Dirt bin for a robot vacuum, a drawer from the rear, with the fan inside. Datum: robot centre on the floor; y forward, z up.

- Bay: floor z 13.5, roof z 74, sides x ±80.3, widening to ±112.1 behind y −101.5, all leaning out 0.6°; front wall y −37.2, inlet 110 x 13 at z 25 to 38, squeezed seal 2.8 thick. Rear outline: radius 168 about y 14.
- Filter 70 x 53 x 9 at y −71 to −62, with 4 mm foam ahead.
- Fan unit: seat z 26, 25 mm inlet below at (0, −112), screws (−31.8, −112), (36.3, −117); blows rearward.
- Screwed top at z 70.7, screws (±62, −122) from below. Its tongue, at y −78.9 to −76.6, 44.9 wide at the top and 44.0 at its foot, reaches down to the fan unit's base at z 28.
- Lid pegs: 3 mm, y −74, z 70.7, on a 4.8 mm barrel. The lid's catch, 11 wide at x 0, grips under a nib on the bin's front at z 60.7.
- Release lever pegs: 4 mm, x ±26 to 29.6, y −81.5, z 68.5.
- Contacts: 3 mm pins, x −89 and −100, z 42, through the wall at y −101.5.

Holds 0.3 L, 0.15 kg. 50,000 a year.

The filter and fan take the middle, so the dirt room has to go round them: a strip behind the inlet and a deep pocket at each side, back to y −112. That makes about 6,600 mm² of floor and 55 mm of height, 0.36 L.

Behind the filter a partition closes off the clean side, but for a gap over its full height, 44 mm wide at the floor and 45.1 mm at the rim. Above the fan's seat the fan unit's base and the screwed top's tongue fill this gap; without them the fan would draw in its own exhaust. A sump, 44 mm wide, leads the air under the fan's seat and up into its inlet. Eleven rear slots of 3.2 x 22 mm give 774 mm² of outlet, against 491 mm² at the fan's inlet, so they don't throttle it.

The part is injection moulded in ABS with 2.5 mm walls. They lean out by 0.6° like the bay, which gives the mould its draft and lets the bin sit evenly all the way up. Corners inside the dirt room are rounded by only 0.8 to 0.9 mm. That eases the moulding, but a cloth doesn't reach into them; fine dust there takes a brush.

The two screw towers are hollow from below, which hides the screws under the floor. Open half-round seats in the rim take the lid's pegs, and slots in two ribs take the lever's; the screwed top closes both.

CAD program (FreeCAD, mm):

```python
"""Bin.  behind the filter a sump leads under the fan, which blows out through the rear vents."""

import math
import FreeCAD as App
import Part
from FreeCAD import Vector

DRAFT, TALL_DRAFT = 1, 0.6  # degrees; the second on tall ribs and towers
WALL = 2.5
THIN_WALL = 2
ROOT_R = 0.8
FAR = 170  # beyond the outline
SIDES = (1, -1)  # right, left
TAIL_R, TAIL_Y = 168, 14  # the flatter arc of the rear
FLOOR = 13.5
TOWER_D = 10.4
LEAF_X = (-89, -100)
STUD_Z = 42
STUD_HOLE = 2.98
PILOT, CLEAR, BOSS = 2.3, 3.3, 6.4
MOUTH_X, MOUTH_Z = 55, (25, 38)
BIN_Z, BIN_TOP, BIN_WALL = FLOOR + 0.2, 70.7, WALL
BIN_FRONT, BIN_SHOULDER, BIN_X, BIN_WING_X = -40, -101.5, 80, 111.8
BIN_FLOOR = BIN_Z + BIN_WALL
BIN_TOWERS, BIN_TOWER_TOP = [(62, -122)], 62
FILTER_X = 35
FILTER_Y = (-71, -62)
PARTITION_Y = -76
DIRT_BACK = -112
SUMP_R = 22
PREFILTER_SLOT = 3
HINGE_Y = -74
PEG_D = 3
LID_T = 2.4
FAN_Y = -112
FAN_DECK = 26
FAN_SCREWS = [(-31.8, 0), (36.3, -5)]
LATCH_PIVOT_Y = -81.5
LATCH_PIVOT_Z = 68.5
LATCH_PEG_D = 4
LATCH_PEG_X = (26, 29.6)
VENT_PITCH, VENT_W, VENTS, VENT_Z = 7, 3.2, 11, (30, 52)


def tan(degrees):
    return math.tan(math.radians(degrees))


def paired(points):
    """The points of the right side, then those of the left."""
    return [(s * x, y) for s in SIDES for x, y in points]


def shrunk(points, d):
    """The polygon with each of its sides moved inwards by d."""
    corners = [Vector(x, y, 0) for x, y in points]
    following = corners[1:] + corners[:1]
    if sum(a.cross(b).z for a, b in zip(corners, following)) < 0:
        d = -d
    up = Vector(0, 0, 1)
    moved = []
    for k, corner in enumerate(corners):
        a = up.cross((corner - corners[k - 1]).normalize())
        b = up.cross((following[k] - corner).normalize())
        moved.append(corner + (a + b) * (d / (1 + a.dot(b))))
    return [(p.x, p.y) for p in moved]


def ruled(low, high, z0, z1):
    """A solid with flat sides from one polygon at z0 to another at z1."""
    low = [Vector(x, y, z0) for x, y in low]
    high = [Vector(x, y, z1) for x, y in high]
    sides = [[low[k - 1], low[k], high[k], high[k - 1]] for k in range(len(low))]
    faces = [Part.Face(Part.makePolygon(ring + ring[:1])) for ring in [low, high] + sides]
    return Part.Solid(Part.Shell(faces))


def rise(points, z0, z1, angle=DRAFT):
    """Extrudes a polygon from z0 to z1, narrowing by the draft angle."""
    return ruled(points, shrunk(points, abs(z1 - z0) * tan(angle)), z0, z1)


def block(x0, x1, y0, y1, z0, z1, angle=DRAFT):
    """A drafted pad or pocket."""
    return rise([(x0, y0), (x1, y0), (x1, y1), (x0, y1)], z0, z1, angle)


def inside_corners(part, edges):
    """Those of the edges at which two faces meet in a sharp hollow."""
    found = []
    for edge in edges:
        faces = part.ancestorsOfType(edge, Part.Face)
        if len(faces) != 2:
            continue
        middle = edge.valueAt((edge.FirstParameter + edge.LastParameter) / 2)
        a, b = [face.normalAt(*face.Surface.parameter(middle)) for face in faces]
        # beside a hollow edge, square to its bisector, there is material
        if a.cross(b).Length > 0.5 and part.isInside(middle + (a - b) * 0.01, 1e-6, False):
            found.append(edge)
    return found


def blend_walls(piece, floor, upright_r, root_r):
    """Rounds the corners in which walls and ribs meet each other, and then their roots on the floor."""
    solid = piece.Solids[0]
    uprights = [e for e in solid.Edges if abs(e.tangentAt((e.FirstParameter + e.LastParameter) / 2).z) > 0.9]
    solid = solid.makeFillet(upright_r, inside_corners(solid, uprights)).Solids[0]
    roots = [e for e in solid.Edges if abs(e.CenterOfMass.z - floor) < 0.01]
    return solid.makeFillet(root_r, inside_corners(solid, roots))


def turned(profile, at):
    """Revolves a profile of (radius, z) at each place."""
    points = [Vector(r, 0, z) for r, z in profile]
    solid = Part.Face(Part.makePolygon(points + points[:1])).revolve(Vector(0, 0, 0), Vector(0, 0, 1), 360)
    return [solid.translated(Vector(x, y, 0)) for x, y in at]


def post(at, d, z0, z1, angle=DRAFT):
    """Round bosses that have diameter d at their tip z1."""
    return turned([(0, z0), (d / 2 + abs(z1 - z0) * tan(angle), z0), (d / 2, z1), (0, z1)], at)


def pilot(at, d, z0, z1):
    """Cored holes for thread-forming screws, from the mouth z0 to z1."""
    r, way = d / 2 + 0.03, math.copysign(1, z1 - z0)
    return turned([(0, z0), (r + 0.3, z0), (r, z0 + 0.3 * way), (r - abs(z1 - z0) * tan(TALL_DRAFT), z1), (0, z1)], at)


def cross_bar(x0, x1, y, z, d):
    """A cylinder along x."""
    return Part.makeCylinder(d / 2, abs(x1 - x0), Vector(min(x0, x1), y, z), Vector(1, 0, 0))


def screw_wells(at, z0, top):
    """Cores hollow towers from below for a screw, and sinks a socket in each for the boss above."""
    r, seat = CLEAR, top - WALL
    return turned([(0, z0), (r + (seat - z0) * tan(TALL_DRAFT), z0), (r, seat), (CLEAR / 2, seat), (CLEAR / 2, top), (BOSS / 2 + 0.15, top),
                   (BOSS / 2 + 0.4, top + 1.5), (0, top + 1.5)], at)


def bin_plan(inset):
    right = [(BIN_WING_X - inset, -FAR), (BIN_WING_X - inset, BIN_SHOULDER - inset), (BIN_X - inset, BIN_SHOULDER - inset), (BIN_X - inset, BIN_FRONT - inset)]
    return right + [(-x, y) for x, y in right[::-1]]


def bin_body(inset, top):
    r = TAIL_R - 9 - 0.4 * inset
    z0, tail = BIN_Z + inset, TAIL_R - 0.8 - inset
    body = rise(bin_plan(inset), z0, top, -TALL_DRAFT)
    body = body.common(Part.makeCone(tail, tail + (top - z0) * tan(TALL_DRAFT), top - z0, Vector(0, TAIL_Y, z0)))
    if not inset:
        body = body.makeFillet(BIN_WALL, [e for e in body.Edges if abs(e.CenterOfMass.z - BIN_Z) < 0.01 and e.CenterOfMass.y > BIN_SHOULDER - 1])
    body = body.common(turned([(0, BIN_Z), (r - inset, BIN_Z), (r + 20 - inset, BIN_Z + 20), (r + 20, top + 1), (0, top + 1)], [(0, TAIL_Y)])[0])
    if inset:
        bends = [e for e in body.Edges if BIN_FLOOR + 5 < e.CenterOfMass.z < BIN_FLOOR + 10]
        body = body.makeFillet(BIN_WALL, [min(bends, key=lambda e: e.CenterOfMass.y)])
    return body


def sump(grow, front, z0, z1, angle=DRAFT):
    r, lean = SUMP_R + grow, (z1 - z0) * tan(angle)
    low, high = [[(u, FAN_Y), (u, v), (-u, v), (-u, FAN_Y)] for u, v in ((r, front), (r - lean, front - lean))]
    bow = Part.makeCone(r, r - lean, z1 - z0, Vector(0, FAN_Y, z0), Vector(0, 0, 1), 180)
    bow = bow.rotated(Vector(0, FAN_Y, z0), Vector(0, 0, 1), 180)
    return ruled(low, high, z0, z1).fuse(bow).removeSplitter()


BIN_LEAN = (BIN_TOP - BIN_Z) * tan(TALL_DRAFT)
VENT_X = [(k - (VENTS - 1) / 2) * VENT_PITCH for k in range(VENTS)]
FAN_BOSSES = [(x, FAN_Y + y) for x, y in FAN_SCREWS]

root, x, back, front, rib, side = BIN_FLOOR - 1, FILTER_X, FILTER_Y[0], FILTER_Y[1] + PREFILTER_SLOT, 2.6, BIN_X - BIN_WALL - tan(TALL_DRAFT)
tray = bin_body(0, BIN_TOP).cut(bin_body(BIN_WALL, BIN_TOP + 1))
walls = [(x, PARTITION_Y - rib), (x, BIN_SHOULDER - 1), (x + 12, DIRT_BACK - rib), (side + rib, DIRT_BACK - rib),
         (side + rib, BIN_SHOULDER - 1), (side, BIN_SHOULDER - 1), (side, DIRT_BACK), (x + 13.1, DIRT_BACK), (x + rib, BIN_SHOULDER),
         (x + rib, front + rib), (x - 3, front + rib), (x - 3, front), (x, front), (x, back), (x - 3, back), (x - 3, PARTITION_Y)]
features = [rise(walls + [(-u, v) for u, v in walls[::-1]], root, BIN_TOP, TALL_DRAFT)]
features.append(sump(THIN_WALL, PARTITION_Y - 1, root, FAN_DECK))
features += post(FAN_BOSSES, BOSS, root, FAN_DECK)
features += post(paired(BIN_TOWERS), TOWER_D, root, BIN_TOWER_TOP + 1.5, TALL_DRAFT)
features += [block(s * LATCH_PEG_X[0], s * LATCH_PEG_X[1], LATCH_PIVOT_Y - 4.6, PARTITION_Y - 1.3, root, BIN_TOP, TALL_DRAFT)
             for s in SIDES]  # ribs that carry the release lever's pegs
for feature in features:
    tray = tray.fuse(feature).removeSplitter()
tray = tray.cut(sump(0, PARTITION_Y + 2, BIN_FLOOR, BIN_TOP + 1, -TALL_DRAFT)).removeSplitter()
tray = blend_walls(tray, BIN_FLOOR, ROOT_R + 0.1, ROOT_R)
nib = block(-6, 6, BIN_FRONT, BIN_FRONT + BIN_LEAN + 0.8, BIN_TOP, BIN_TOP - 10, TALL_DRAFT)  # nib for the lid's catch
tray = tray.fuse(nib).removeSplitter()
tray = tray.cut(pilot(FAN_BOSSES, PILOT, FAN_DECK, BIN_FLOOR))
tray = tray.cut(screw_wells(paired(BIN_TOWERS), BIN_Z, BIN_TOWER_TOP))
tray = tray.cut(cross_bar(-FAR, FAR, HINGE_Y, BIN_TOP, PEG_D + 0.3))
tray = tray.cut(cross_bar(-x - 4, x + 4, HINGE_Y, BIN_TOP, 2 * LID_T + 0.4))
r = LATCH_PEG_D / 2 + 0.08
for s in SIDES:
    x0, x1 = s * LATCH_PEG_X[0], s * LATCH_PEG_X[1]
    tray = tray.cut(cross_bar(x0, x1, LATCH_PIVOT_Y, LATCH_PIVOT_Z, 2 * r))
    tray = tray.cut(block(x0, x1, LATCH_PIVOT_Y - r, LATCH_PIVOT_Y + r, LATCH_PIVOT_Z, BIN_TOP, -DRAFT))
tray = tray.cut(block(-MOUTH_X, MOUTH_X, BIN_FRONT - 5, BIN_FRONT + 2, *MOUTH_Z, angle=0))
tray = tray.cut([block(u - VENT_W / 2, u + VENT_W / 2, -FAR, -143, *VENT_Z, angle=0) for u in VENT_X])
tray = tray.cut([Part.makeCylinder(STUD_HOLE / 2, 6, Vector(u, BIN_SHOULDER - 4, STUD_Z), Vector(0, 1, 0)) for u in LEAF_X])

result = tray
Part.show(result)
```
